This spacer holds a lunar lander's heat shield at its distance below the engine plate. The plate's underside and the shield's upper face lie 134 mm apart. An M5 screw comes through the 12 mm plate and reaches 8 mm into the spacer; another comes through the 1 mm titanium shield and reaches 9 mm. The shield weighs about 4.5 kg and hangs from its rim and from twelve such spacers, the number needed each year. Launch brings 6 g, and the engines fire on the far side of the shield.

Even without help from the rim, each post carries 4.5 × 59 / 12 = 22 N at 6 g, so load doesn't choose the section. What matters is that all twelve are equally long and stand square, or the thin shield is pulled out of flat.

A length of 16 mm round 6061 bar, sawn slightly long, then faced square at both ends in a lathe to 134 mm and tapped there, does this with no other shaping. All twelve are faced to the same length within 0.1 mm. Sawn ends won't do: a cut only 0.2 mm out of square across the bar leans the far end by 134 × 0.2 / 16 = 1.7 mm. The diameter leaves 5.5 mm of metal round each M5 thread and gives the shield a broad face to rest on. Both threads are 14 mm deep, so neither screw bottoms. The ends are alike, so a post can't go in the wrong way round. Each weighs about 71 g.

The part in CadQuery (millimetres):

```python
"""Shield post."""

import math
import cadquery as cq

tan = lambda degrees: math.tan(math.radians(degrees))
PITCH = {3: 0.5, 4: 0.7, 5: 0.8, 6: 1, 8: 1.25, 10: 1.5, 12: 1.75, 14: 1.5, 16: 1, 30: 1.5}
CONE_TOP = 755
CONE_FOOT = 488
CONE_T = 4
RING_T = 8
RING_Z = CONE_FOOT - RING_T
POST_L = 125
POST_D = 16
ENGINE_PLATE_T = 12
ENGINE_PLATE_TOP = CONE_TOP - CONE_T - POST_L
ENGINE_Z = ENGINE_PLATE_TOP - ENGINE_PLATE_T
SHIELD_POST_L = ENGINE_Z - RING_Z


def tap(d, depth):
    """A blind thread has three pitches of drilled hole under it."""
    core, deep = tap_drill(d) / 2, depth + 3 * PITCH[d]
    return (
        cq.Workplane("XZ")
        .polyline([
            (0, 1.5), (d / 2, 1.5), (d / 2, -depth), (core, -depth),
            (core, -deep), (0, -deep - core / tan(59)),
        ])
        .close()
        .revolve(360, (0, 0, 0), (0, 1, 0))
    )


def tap_drill(d):
    return round(d - PITCH[d] + 0.001, 1)


d = POST_D
length = SHIELD_POST_L
thread = 5
depth = 14

tool = tap(thread, depth)

result = (
    cq.Workplane("XY")
    .circle(d / 2)
    .extrude(length)
    .cut(tool.translate((0, 0, length)))
    .cut(tool.mirror("XY"))
)
```
